- Purpose: one of two uprights that carry a robot arm's shoulder shaft on a turning disc.
- Datum: the shoulder axis and the arm's middle plane. This upright stands on the robot's left.
- Arm: 25 mm to each side of the plane, swinging past the upright.
- Shaft: fixed in both uprights by hexagon ends, 25 mm across flats, from 25.5 to 38 mm off the plane.
- Disc: its top is 89 mm below the axis. Dowels of 5 mm stand 31.85 mm off the plane, 30 mm before and behind the axis. M6 threads lie 45.2 and 57.2 mm off the plane, 21 mm before and behind. The arm must lift off upward.
- A 6.5 mm cable crosses the disc under the upright and rises outside it, beneath a cover 80 mm wide that reaches 75 mm off the plane. The cover's M3 screws are 35 mm before and behind, 2 above and 64 below the axis.
- A lamp with a hollow M5 stud sits on the front edge, 24 mm below the axis.
- Torque: 330 N m at peak over both uprights. Outdoors; 60 a year.

The arm passes close to the inner face, so the foot can only point outward. Plate and foot are milled from one piece. The wall is 12.7 mm thick and starts 0.5 mm from the arm.

The hexagon decides the material. If one upright had to take all 330 N m over 12.5 mm of engagement, the flats' edges would see about 250 MPa. That is close to the yield of 6061 and half that of 7075.

The foot is 14 mm high and 25.4 deep, and four M6 screws go down through it, so the arm lifts off. With half the torque, the far pair holds 165 / 0.061 = 2.7 kN. Two dowel holes set the position.

A slot 14 mm wide and 21 high, through wall and foot, lets the cable pass. The lamp's M5 thread opens into a 13 mm hole, through which its lead reaches the covered side. The top is round, 40 mm about the axis, like the cover. Anodising protects it.

CAD program (build123d, mm):

```python
"""Left cheek plate."""

import math
from dataclasses import dataclass
from build123d import *

PX = (1, 0, 0)
PY = (0, 1, 0)
NY = (0, -1, 0)
HERE = Location()
SIDES = (1, -1)
CUT = Mode.SUBTRACT
PLATE_12 = 12.7
EASY = 0.03
PITCH = {2.5: 0.45, 3: 0.5, 4: 0.7, 5: 0.8, 6: 1, 8: 1.25, 12: 1.75}  # ISO 261 coarse
CLEARANCE = {2.5: 2.9, 3: 3.4, 4: 4.5, 5: 5.5, 6: 6.6, 8: 9, 12: 13}  # ISO 273
CAP_HEAD = {2.5: 4.5, 3: 5.5, 4: 7, 5: 8.5, 6: 10, 8: 13}  # ISO 4762


@dataclass
class Screws:
    """Screws of one size. Their heads lie toward `way`, `sink` below the points."""
    size: str
    way: tuple
    points: list
    sink: float = 0

    def __post_init__(self):
        self.kind, thread = self.size.split(" M")
        self.d, self.length = map(float, thread.split("x"))
        self.seats = [Vector(p) - Vector(self.way) * self.sink for p in self.points]

    def clear(self):
        """Clearance holes, with their counterbores or countersinks."""
        drill(CLEARANCE[self.d], self.length, self.way, *self.seats)
        if self.sink:
            drill(CAP_HEAD[self.d] + 1, self.sink, self.way, *self.points)
        if self.kind == "ISO10642":
            with Locations(*[facing(p, -Vector(self.way)) for p in self.seats]):
                Cone(1.12 * self.d + 0.02, 0.5 * self.d, 0.62 * self.d + 0.02, align=ON_BASE, mode=CUT)

    def tap(self):
        """Tapped holes, four pitches deeper than the screws reach."""
        drill(self.d, self.length + 4 * PITCH[self.d], self.way, *self.seats)


ON_BASE = (Align.CENTER, Align.CENTER, Align.MIN)


def facing(point, way, x=None):
    """The place at a point whose z axis runs along `way`."""
    return Plane(origin=point, x_dir=x, z_dir=way).location


SHOULDER_Z = 311
DISC_TOP = 222
JOINT_R = 40
ARM_HALF = 25
JOINT_GAP = 0.5
CHEEK_HALF = 75
CHEEK_IN, CHEEK_FOOT = ARM_HALF + JOINT_GAP, DISC_TOP - SHOULDER_Z
CHEEK_OUT = CHEEK_IN + PLATE_12
SHAFT_HEX = 25
SHOULDER_CLOCK = -90
LAMP_Y = -24
FOOT_L = 25.4
FOOT_H = 14
CHEEK_SCREWS = {s: Screws("ISO4762 M6x25", PY, [(x * 21, CHEEK_FOOT + FOOT_H, s * (CHEEK_OUT + z)) for x in SIDES for z in (7, 19)]) for s in SIDES}  # under the covers
CHEEK_DOWELS = [(x * (CHEEK_IN + PLATE_12 / 2), y * 30, DISC_TOP) for x in SIDES for y in SIDES]
CHEEK_COVER_AT = [(x * (JOINT_R - 5), y) for x in SIDES for y in (2, -64)]


def rod(d, length, way, *points, mode=Mode.ADD):
    with Locations(*[facing(p, way) for p in points]):
        Cylinder(d / 2, length, align=ON_BASE, mode=mode)


def drill(d, depth, way, *points):
    """Holes into a face that looks along `way`."""
    rod(d, depth, -Vector(way), *points, mode=CUT)


def block(xs, ys, zs, r=0, along="z", at=HERE, mode=Mode.ADD):
    """A block between limits, with the edges along one axis rounded."""
    plane, us, vs, ws = {"z": (Plane.XY, xs, ys, zs), "x": (Plane.YZ, ys, zs, xs), "y": (Plane.ZX, zs, xs, ys)}[along]
    with BuildSketch(Plane(at * plane.offset(min(ws)).location)) as section:
        with Locations((sum(us) / 2, sum(vs) / 2)):
            Rectangle(abs(us[1] - us[0]), abs(vs[1] - vs[0]))
        if r:
            fillet(section.vertices(), r)
    extrude(section.sketch, abs(ws[1] - ws[0]), mode=mode)


def pocket(xs, ys, zs, r=0, along="z", at=HERE):
    block(xs, ys, zs, r, along, at, CUT)


def hexagon(flats, zs, at=HERE, mode=Mode.ADD):
    with BuildSketch(Plane(at * Pos(0, 0, zs[0]))) as section:
        RegularPolygon(flats / 2, 6, major_radius=False)
    extrude(section.sketch, zs[1] - zs[0], mode=mode)


def belt_line(circles):
    """The taut line round circles (x, y, r), anticlockwise; r is negative in a hollow, and left out at a sharp corner."""
    circles = [(*c, 0)[:3] for c in circles]
    runs, edges = [], []
    for (x0, y0, r0), (x1, y1, r1) in zip(circles, circles[1:] + circles[:1]):
        slope = math.atan2(y1 - y0, x1 - x0) + math.asin((r0 - r1) / math.hypot(x1 - x0, y1 - y0))
        out = Vector(math.sin(slope), -math.cos(slope))
        runs.append((Vector(x0, y0) + out * r0, Vector(x1, y1) + out * r1))
    for (start, end), (onward, _) in zip(runs, runs[1:] + runs[:1]):
        edges.append(Edge.make_line(start, end))
        if (onward - end).length > 1e-6:
            edges.append(Edge.make_tangent_arc(end, end - start, onward))
    return Wire(edges)


def wrap(*circles, mode=Mode.ADD):
    """Sketches the face inside a taut line round circles."""
    add(Face(belt_line(circles)), mode=mode)


def cheek_outline(inset=0, foot=CHEEK_FOOT, r=0):
    half = JOINT_R - inset
    wrap((r - half, foot + r, r), (half - r, foot + r, r), (0, 0, half))


def thread(d, start, end, male=False, pitch=None):
    return {"male": male, "d": d, "pitch": pitch or PITCH[d], "from": list(start), "to": list(end)}


side = -1

middle, out = side * (CHEEK_IN + PLATE_12 / 2), side * CHEEK_OUT
with BuildPart() as plate:
    with BuildSketch(Plane.XY.offset(middle)):
        cheek_outline()
    extrude(amount=PLATE_12 / 2, both=True)
    block((-29, 29), (CHEEK_FOOT, CHEEK_FOOT + FOOT_H), (out, out + side * FOOT_L))  # screwed down from above, so that the arm lifts off
    pocket((-7, 7), (CHEEK_FOOT - 8, CHEEK_FOOT + FOOT_H + 7), (-CHEEK_HALF, CHEEK_HALF), 6.5)  # way for the harness
    hexagon(SHAFT_HEX, (-CHEEK_HALF, CHEEK_HALF), Rot(0, 0, SHOULDER_CLOCK), CUT)
    drill(3, PLATE_12, (0, 0, side), *[(*p, out) for p in CHEEK_COVER_AT])
    drill(5, 12, PX, (JOINT_R, LAMP_Y, middle))
    drill(13, PLATE_12, (0, 0, side), (JOINT_R - 15, LAMP_Y, out))  # the lamp's lead
    drill(5 + EASY, 9, NY, *[(y, CHEEK_FOOT, middle) for _, y, _ in CHEEK_DOWELS[:2]])
    CHEEK_SCREWS[side].clear()

result = plate.part
```
